The sloping legs of a gantry crane are 101.6 mm square tubes with 6.35 mm walls, and they bend most where a cross tie joins them, 1,349 mm up from the foot. This part strengthens the leg's underside around that place. Each lift at rated load adds a bending moment of 8.2 kNm there, 300,000 times over the crane's life. The underside is 1,725 mm long from foot to sleeve, flat over the middle 78 mm of its width, and open to rain. Yearly need: 2,000.

Metal far from the leg's axis does most against bending, so I set a channel with its toes on the tube and its web 40 mm below. The section is 80 x 40 x 5 mm. It raises the leg's modulus from about 68,000 to 99,000 mm3, and the stress at the tie falls from 121 to 83 N/mm2. At that stress S235 is strong enough.

The 80 mm width puts the toes at the edges of the tube's flat, where a fillet can run along each side. No weld crosses the leg at the channel's ends, as that would make a notch across the tension face.

It is 508 mm long and starts 965 mm from the foot, so it covers the tie with 384 mm below and 124 above. Stock channel sawn square needs no other work.

The part in OpenSCAD (millimetres):

```openscad
// Stiffener.

$fn = 96;

RIB_W = 80;
RIB_H = 40;
RIB_L = 508;
RIB_WALL = 5;  // channel section

eps = 0.01;

module channel() {
    linear_extrude(height = RIB_L)
        difference() {
            translate([-RIB_W / 2, 0])
                square([RIB_W, RIB_H]);
            translate([-RIB_W / 2 + RIB_WALL, RIB_WALL])
                square([RIB_W - 2 * RIB_WALL, RIB_H - RIB_WALL + eps]);
        }
}

channel();
```
